Closing the rear of a 60 mm square servo motor, this cover protects the encoder from dust and knocks and lets its lead out sideways. From its seat on a rubber gasket with a 51 mm hole (z = 0) it goes over a 48 mm circuit board at z = 11 to 13 and wires that loop up to z = 33, and is held by M3 threads at (16, 26), (−26, 16), (−16, −26) and (26, −16); the 6.5 mm lead leaves along +x at z = 23 through a moulded rubber grommet, whose 15 mm flange seals from inside. The motor's four mounting screws, with 8.5 mm heads, must still pass the corners at 35 mm from the axis, the cover may stand 45 mm high and 70 mm across, and 2,000 are needed a year.

Knocks call for metal and the volume allows a die, so the cover is cast in A380 and painted. It is a round cup on a flat foot, 37.2 mm high, with an end wall 2 mm thick. The side wall is about 2 mm, with 1° of draft outside and 1.7° inside.

The foot presses the gasket all round. It is a 61 mm disc with four pads, and a lug beside each pad takes an M3 screw. Between the lugs the corners stay open, and the mounting screws' heads pass the disc's edge by 0.25 mm.

A round wall would leave the grommet's flange touching only in places. So the inside has a flat, 23.8 mm from the axis and 16 mm wide at the lead's height, on which the 15 mm flange lies fully. It runs on to the cup's closed end with draft, so the core still pulls straight out. The 10.5 mm lead hole and the screw holes are drilled in a jig.

The part in CadQuery (millimetres):

```python
"""Encoder cap."""

import math
import cadquery as cq

ROOT_R = 0.5
CLEARANCE = {3: 3.4, 4: 4.5, 5: 5.5}
SQUARE = 60
NOTCH = 20
REAR_AT = 75
REAR_L = 14
MOTOR_L = 127
BACK_AT = REAR_AT + REAR_L
CORE_DRAFT = 3
BOLT_XY = (16, 26)
BOLT_M = 3
GASKET_T, GASKET_SQUEEZE = 1, 0.2  # 50 Shore A
CAP_AT = BACK_AT + GASKET_T - GASKET_SQUEEZE
CAP_L, CAP_SQUARE, CAP_D, CAP_DRAFT = MOTOR_L - CAP_AT, 62, 55.2, 1
CAP_BASE_T = 2.5
CAP_PAD_W = 23
CAP_PAD_H = 5.5
CAP_ID = 51.6
CAP_WALL = 2
CAP_CORE_DRAFT = 1.7
SIGNAL_HOLE_D = 10.5
SIGNAL_HOLE_Z = 23
SIGNAL_SEAT_X = 23.8
SIGNAL_FLANGE_D = 15


def lobes(side):
    """Four of the motor's eight lobes: side 1 takes the cap screws, side -1 the through bolts."""
    x, y = side * BOLT_XY[0], BOLT_XY[1]
    return [(x, y), (-y, x), (-x, -y), (y, -x)]


def rounded_block(length, width, radius, height):
    """A drafted block with rounded corners, centred on the origin."""
    outline = cq.Sketch().rect(length, width).vertices().fillet(radius)
    return cq.Workplane("XY").placeSketch(outline).extrude(height, taper=CORE_DRAFT)


def drafted_plug(diameter, height, draft, radius):
    """A drafted round piece with a rounded top edge."""
    return (
        cq.Workplane("XY")
        .circle(diameter / 2)
        .extrude(height, taper=draft)
        .faces(">Z")
        .edges()
        .fillet(radius)
    )


def cap_foot():
    """What lies on the gasket: a disc, four pads, and a rounded lug on one side of each pad."""
    foot = (
        cq.Workplane("XY")
        .circle(CAP_SQUARE / 2 - 0.5)
        .extrude(CAP_BASE_T, taper=CORE_DRAFT)
        .union(rounded_block(CAP_SQUARE, CAP_PAD_W, 1, CAP_PAD_H))
        .union(rounded_block(CAP_PAD_W, CAP_SQUARE, 1, CAP_PAD_H))
    )
    length, width = NOTCH - 1, SQUARE / 2 - 1
    lug = rounded_block(length, width, NOTCH - BOLT_XY[0], CAP_BASE_T).translate(
        (1 + length / 2, 1 + width / 2, 0)
    )
    for angle in (0, 90, 180, 270):
        foot = foot.union(lug.rotate((0, 0, 0), (0, 0, 1), angle))
    return foot


def cap_casting():
    body = (
        cap_foot()
        .union(drafted_plug(CAP_D, CAP_L, CAP_DRAFT, 0.8))
        .edges("%CIRCLE")
        .filter(lambda e: abs(e.Center().z - CAP_PAD_H) < 0.01 and e.radius() > CAP_ID / 2)
        .fillet(ROOT_R)
    )
    depth, foot = CAP_L - CAP_WALL, SIGNAL_HOLE_Z - SIGNAL_FLANGE_D / 2 - 1
    # flat seat for the grommet's flange
    slope = math.tan(math.radians(CAP_DRAFT))
    seat = (
        cq.Workplane("XZ")
        .polyline(
            [(SIGNAL_SEAT_X - (z - SIGNAL_HOLE_Z) * slope, z) for z in (CAP_L, foot)]
            + [(CAP_ID, foot), (CAP_ID, CAP_L)]
        )
        .close()
        .extrude(CAP_ID / 2, both=True)
    )
    core = drafted_plug(CAP_ID, depth, CAP_CORE_DRAFT, 1.5).cut(seat)
    return body.cut(core)


screw_holes = (
    cq.Workplane("XY")
    .pushPoints(lobes(1))
    .circle(CLEARANCE[BOLT_M] / 2)
    .extrude(CAP_L)
)
signal_hole = (
    cq.Workplane("YZ", origin=(CAP_D / 2, 0, SIGNAL_HOLE_Z))
    .circle(SIGNAL_HOLE_D / 2)
    .extrude(-6)
)

result = cap_casting().cut(screw_holes).cut(signal_hole)
```
